This pinion drives the output gear of a small servo and carries the wheel that drives it. It turns on a fixed, hardened 3 mm pin between two shims.

Measure from the lower shim's face. The upper shim is at 18.5 mm; leave 0.15 mm of play at each end. The output gear lies from 0.05 to 9.05 mm: 37 teeth, module 0.7, profile shift -0.4, 17.15 mm between axes, ratio 37 : 12. The driving wheel has a 7 mm bore, ground into soft steel, and lies from 13.75 to 18.35 mm.

The peak torque is 4 N·m, at up to 28 rpm, in grease. Between 9.6 and 13.2 mm another wheel's tips pass 5.86 mm from the pin's axis. Yearly need: 3,000.

The peak of 4 N·m on a pitch radius of 4.2 mm makes 950 N at the teeth, the heaviest demand here. Hence 16MnCr5, hobbed and case-hardened. Twelve teeth with a shift of +0.4 avoid undercut and thicken the root. Their tips are at 10.2 mm diameter, 0.75 mm clear of the passing wheel.

The pinion is 18.2 mm long, which leaves the end play asked for. The teeth run 13.6 mm, past the output gear and up to the driving wheel, where their ends form its shoulder.

Above them is a 4.6 mm seat: a straight knurl 7.08 mm over the crests, which cuts into the wheel's 7 mm bore, and a 6.99 mm land that enters first and centres it.

The 3.05 mm bore runs the full length, so the pin guides the pinion well against tilting. About 2 mm of steel remains between bore and tooth root. Bore and land are ground in one holding.

The part in CadQuery (millimetres):

```python
"""Third pinion. The seat for the second wheel, which drives it, lies above the teeth.

z = 0 is the pinion's lower end, 0.15 above the lower shim's face.
"""

from math import acos, atan, cos, pi, radians, sin, sqrt, tan
import cadquery as cq

CASE_H = 25
COVER_BOSS_H = 2  # inside, over the spindles
CLUSTER_BORE = 3.05
SHIM_T = 0.5
END_PLAY = 0.15  # at each end of a spindle and of the output shaft
PRESSURE_ANGLE = 20
BACKLASH = 0.03
PINION_TEETH, SHIFT, TIP_CUT = 12, 0.4, 0.1  # in modules; the pinions' tips are turned down, for a land of 0.4 modules or more
THIRD_PINION = dict(module=0.7, teeth=PINION_TEETH, shift=SHIFT)
SECOND_WHEEL_W = 4.6
SECOND_WHEEL_BORE = 7
KNURL_GRIP = 0.08  # over the crests of a hard, straight knurl, which cuts into a softer bore; drawn round
LAND_L, LAND_PLAY = 1.5, 0.01  # a plain, ground land leads each knurl into its wheel, and centres it
EDGE_BREAK = 0.2


def pitch_r(module, teeth, shift, helix=0):
    return module * teeth / 2 / cos(radians(helix))


def tip_d(gear):
    cut = TIP_CUT if gear["teeth"] == PINION_TEETH else 0
    return 2 * (pitch_r(**gear) + gear["module"] * (1 + gear["shift"] - cut))


PIN_BOSS_Z = 3.5
COVER_BOSS_Z = CASE_H - COVER_BOSS_H
CLUSTER_TOP_Z = COVER_BOSS_Z - SHIM_T - END_PLAY
THIRD_PINION_Z = PIN_BOSS_Z + SHIM_T + END_PLAY
THIRD_PINION_L = CLUSTER_TOP_Z - THIRD_PINION_Z


def revolved(points):
    """A round solid about Z from its (radius, z) outline."""
    return cq.Workplane("XZ").polyline(points).close().revolve(360, (0, 0, 0), (0, 1, 0))


def gear_outline(module, teeth, shift, helix=0):
    """Involute teeth with round roots; the first tooth points along X."""
    r, alpha = pitch_r(module, teeth, shift, helix), radians(PRESSURE_ANGLE)
    base, tip, root = r * cos(alpha), tip_d(dict(module=module, teeth=teeth, shift=shift, helix=helix)) / 2, r - module * (1.25 - shift)
    half = (pi / 2 + 2 * shift * tan(alpha) - BACKLASH / module) / teeth + tan(alpha) - alpha
    rolls = [tan(acos(base / tip)) * k / 5 for k in (0, 2, 3, 4, 5)]
    flank = [(base * sqrt(1 + t * t), half - t + atan(t)) for t in rolls]

    def at(radius, angle):
        return radius * cos(angle), radius * sin(angle)

    outline = cq.Workplane("XY").moveTo(*at(base, -half))
    for k in range(teeth):
        a, step = 2 * pi * k / teeth, 2 * pi / teeth
        rising, falling = [at(p, a - b) for p, b in flank], [at(p, a + b) for p, b in reversed(flank)]
        outline = (
            outline.spline(rising[1:], includeCurrent=True)
            .threePointArc(at(tip, a), falling[0])
            .spline(falling[1:], includeCurrent=True)
            .threePointArc(at(root, a + step / 2), at(base, a + step - half))
        )
    return outline.close()


def bore(d, length, lead_in=EDGE_BREAK):
    """A through bore, chamfered at both mouths."""
    r = d / 2
    return revolved([(0, 0), (r + lead_in, 0), (r, lead_in), (r, length - lead_in), (r + lead_in, length), (0, length)])


def wheel_seat(hole, shoulder, end):
    """The seat for a wheel with that bore: the knurl from the shoulder on, then the land at the end that goes in first."""
    crest, land, way = (hole + KNURL_GRIP) / 2, (hole - LAND_PLAY) / 2, (1 if end > shoulder else -1)
    step, c = end - way * LAND_L, EDGE_BREAK / 2
    return revolved([(0, shoulder), (crest, shoulder), (crest, step), (land, step), (land, end - way * c), (land - c, end), (0, end)])


result = (
    gear_outline(**THIRD_PINION)
    .extrude(THIRD_PINION_L - SECOND_WHEEL_W)
    .union(wheel_seat(SECOND_WHEEL_BORE, THIRD_PINION_L - SECOND_WHEEL_W, THIRD_PINION_L))
    .cut(bore(CLUSTER_BORE, THIRD_PINION_L))
)
```
